A charging robot moves a car's charging flap with a metal rod. The end of the rod must not scratch the paint or slip off it.

1. The rod is 19 mm across and ends in a stub 10 mm across and 4 mm long. The part covers that end.
2. It may stand up to 20 mm beyond the rod's shoulder.
3. The arm can push with up to 140 N along the rod.
4. Sun, rain and −10 to 45 °C.
5. It should be cheap to replace; 100 a year.

Paint calls for something soft with grip, and sun and rain point to EPDM. I press it in a simple mould parted at its foot.

It is a cap that continues the rod's 19 mm outline and narrows to 18 mm over its 8 mm height, which helps it out of the mould. A 3.5 mm radius rounds the front edge, so a slanted touch meets no corner. In the middle stands a nub 5 mm high, 4 mm across at its root.

The socket is 10.1 mm across and 4.2 mm deep, so the cap seats on the rod's shoulder before the stub reaches the bottom. It is bonded there. That leaves 3.8 mm of rubber over the stub's end. If all 140 N went through it, the pressure would be 140 / 78.5 = 1.8 MPa, which squeezes the rubber but keeps metal off the paint. The nub meets the flap first and cannot carry that push: at its root it would be 140 / 12.6 = 11 MPa, about what EPDM breaks at. It folds over sideways, and the rod's end can slip with it before the face around it lands and takes the load. Hard pushes may tear the nub off in time; the cap still covers the metal then, but the tip should be replaced.

So the tip as drawn misses the need not to slip, and the nub must go. The flat face, 11 mm across, then meets the flap first. It is wider than the stub, so the push stays within the 1.8 MPa above.

The part in CadQuery (millimetres):

```python
"""Rod tip."""

import cadquery as cq

ROD_D = 19
ROD_TIP = 8

profile = (
    cq.Sketch()
    .polygon(
        [
            (10.1 / 2, 0),
            (ROD_D / 2, 0),
            ((ROD_D - 1) / 2, ROD_TIP),
            (4 / 2, ROD_TIP),
            (2.5 / 2, ROD_TIP + 5),
            (0, ROD_TIP + 5),
            (0, 4.2),
            (10.1 / 2, 4.2),
            (10.1 / 2, 0),
        ]
    )
    .vertices(cq.selectors.NearestToPointSelector(((ROD_D - 1) / 2, ROD_TIP, 0)))
    .fillet(3.5)
    .reset()
    .vertices(cq.selectors.NearestToPointSelector((2.5 / 2, ROD_TIP + 5, 0)))
    .fillet(0.8)
    .reset()
)

result = cq.Workplane("XZ").placeSketch(profile).revolve(360, (0, 0, 0), (0, 1, 0))
```
